A control cabinet's 1.9 mm sheet door, 480 mm wide, must stay flat enough to press a foam seal. Design one straight stiffener that serves three places, 600 a year: two upright on the door's inner face, and one behind the frame's edge, where the latch's cam pulls against it. Heights are from the deck. The stiffeners on the door pass through the opening as it closes. The opening starts at 60 mm; its top is cut off at a slope, and at the outer edge of the stiffener nearer the latch it ends at 939 mm. The cam bears at 520 mm. The latch can be set for a depth of up to 30 mm behind the door. All three are welded on and painted with the cabinet.

Stiffness for little depth points to a closed tube: 19.05 mm square mild steel box section with a 1.5 mm wall. With its rounded corners, each has an I of about 5,000 mm⁴. The bare door sheet has 480 × 1.9³ / 12 = 274 mm⁴, so two ribs are about 36 times as stiff even before the sheet works with them. The same flat-sided section gives the cam a firm face to bear on, within the latch's depth.

The length comes from the tightest place. Beside the latch the opening is 939 - 60 = 879 mm high, and 840 mm leaves about 20 mm at each end as the door swings in. The rib nearer the hinge could be longer, but one length means one saw setting for all three. The ends are cut square, with no holes, and the ribs are welded on and powder-coated with the cabinet.

CAD program (FreeCAD, mm):

```python
"""Door rib, upright along z. z = 0 is its lower end, 80 mm above the deck."""

import FreeCAD as App
import Part
from FreeCAD import Vector

w = 19.05
h = 19.05
wall = 1.5
r = 2 * wall
length = 840


def rounded_bar(w, h, r):
    bar = Part.makeBox(w, h, length, Vector(-w / 2, -h / 2, 0))
    corners = [e for e in bar.Edges if abs(e.Length - length) < 1e-6]
    return bar.makeFillet(r, corners)


tube = rounded_bar(w, h, r).cut(rounded_bar(w - 2 * wall, h - 2 * wall, r - wall))

result = tube
Part.show(result)
```
